In a drone's outrunner motor, this shell joins the magnet yoke to the cap that drives the propeller.

Heights are from the axis of the arm's tube, 22 mm below the face that the motor is mounted on. The steel yoke is 139.94 mm outside and stands from 44 to 71 mm. The cap has a spigot of 139.94 mm, reaching from 78 down to 72 mm, and a rim of 150 mm that rests on the shell at 78. Twelve air slots, 6 mm wide, run through the spigot; the motor's cooling air must get out there. Below, a fixed base of 142 mm diameter ends at 37 mm and must never be touched.

Torque peaks at 35 N m and speed at 2,820 rpm. The magnets and yoke weigh 360 g. Runout matters more than strength, as the magnets pass close to the stator. Rain and spray blow through. Make 1,600 a year, as light as is sensible.

Yoke and cap share one diameter, so a single 140 mm bore centres both, and turning it in one pass keeps them true to each other. The ring is turned from 6061 tube.

It is 145 mm outside, a 2.5 mm wall, and stands from 39 to 78 mm, which leaves 2 mm to the fixed base. Both neighbours are bonded in. At 35 N m the bond round the yoke carries 500 N over 11,900 mm², or 0.04 MPa. The cap's spigot passes on the same 500 N, and between its slots and chamfers has only 1,800 mm², which makes 0.3 MPa. A structural epoxy holds over 10 MPa, so keys or screws are not needed.

Eight grooves, 2 mm wide and 0.9 deep, take 18 g off and leave 1.6 mm of wall. Spinning loads are small: the magnets' pull puts under 10 MPa into the ring even without the steel yoke's help.

Twelve notches, 4 mm wide and 4.5 deep, are milled into the upper rim. They line up with the spigot's slots and let the air out under the cap's rim.

CAD program (CadQuery, mm):

```python
"""Bell ring."""

import cadquery as cq

RING_D = 145
YOKE_D = 140
RING_Z = 39
CAP_Z = 78
RING_GROOVES, RING_GROOVE_PITCH, RING_NOTCHES, RING_NOTCH_W, RING_NOTCH_H = 8, 3.6, 12, 4, 4.5


def turned(profile):
    """A body of revolution about z through points (radius, z)."""
    return cq.Workplane("XZ").polyline(profile).close().revolve(360, (0, 0, 0), (0, 1, 0))


def ring_profile():
    r, bore = RING_D / 2, YOKE_D / 2
    grooves = [RING_Z + 3 + k * RING_GROOVE_PITCH for k in range(RING_GROOVES)]
    ribs = [p for z in grooves for p in ((r, z), (r - 0.9, z), (r - 0.9, z + 2), (r, z + 2))]
    return [(bore, RING_Z), (r - 0.5, RING_Z), (r, RING_Z + 0.5), *ribs, (r, CAP_Z), (bore + 0.5, CAP_Z), (bore, CAP_Z - 0.5)]


notches = (
    cq.Workplane("XY", origin=(0, 0, CAP_Z))
    .polarArray(RING_D / 2, 0, 360, RING_NOTCHES)
    .rect(10, RING_NOTCH_W)
    .extrude(RING_NOTCH_H, both=True)
)
ring = turned(ring_profile()).cut(notches)

result = ring
```
